A sprung suction pad hangs below each carriage of a sheet lifter. This upright member links the two and lets the pad be set in height. Heights are above the sheet, with the pad at its lowest normal setting.

- Above and behind: the carriage's 8 mm plate, with its lower edge at 455 mm and an upright slot for M8 bolts, 9 mm wide and from 461 to 560 mm. The bolts are 20 mm long and enter from behind.
- Below and in front: the pad's guide, a plate 60 mm wide from 225 to 340 mm, with M8 threads at 284 and 324 mm on its centre line.
- The pad must rise by 60 mm. An air manifold then lies overhead, so nothing may reach above 541 mm at the lowest setting.
- With the sheet upright, 450 N acts square to the member's broad face, at 68 mm.
- Dry workshop, frequent resetting, 72 a year.

The upright sheet is the hard case, since it bends this member like a cantilever. At the lower height bolt, 470 mm up, the moment is 450 x 0.402 = 181 N m.

I use 60 x 12 mm flat bar, as wide as the guide's plate. Less the M8 hole, 52 x 12 mm gives 1,248 mm³ and 145 MPa. At 10 mm thick it would be 209. S355 leaves a margin of more than two.

Twelve millimetres also suit the bolts: of their 20 mm, 8 lie in the carriage's plate and 12 in the bar's own threads at 470 and 495 mm. Height is therefore set from behind, with no loose nuts. Two 9 mm holes at 284 and 324 mm take the guide's bolts.

The bar runs from 225 to 538 mm. It is sawn, drilled and tapped, then zinc plated, since paint would scrape off at each resetting.

The part in FreeCAD (millimetres):

```python
"""Hanger bar."""

import FreeCAD as App
import Part
from FreeCAD import Vector

BAR_BOLT_Z = (470, 495)
BAR_W = 60
BAR_T = 12
BAR_FOOT = 225
BAR_TOP = 538
GUIDE_BOLT_Z = (284, 324)
Y = Vector(0, 1, 0)

THREADS = {"M8": 8}  # major diameter
CLEAR = {"M8": 9}

holes = [(z, THREADS["M8"]) for z in BAR_BOLT_Z] + [(z, CLEAR["M8"]) for z in GUIDE_BOLT_Z]

bar = Part.makeBox(BAR_W, BAR_T, BAR_TOP - BAR_FOOT, Vector(-BAR_W / 2, -BAR_T / 2, BAR_FOOT))
for z, d in holes:
    bar = bar.cut(Part.makeCylinder(d / 2, BAR_T + 2, Vector(0, -BAR_T / 2 - 1, z), Y))

result = bar
Part.show(result)
```
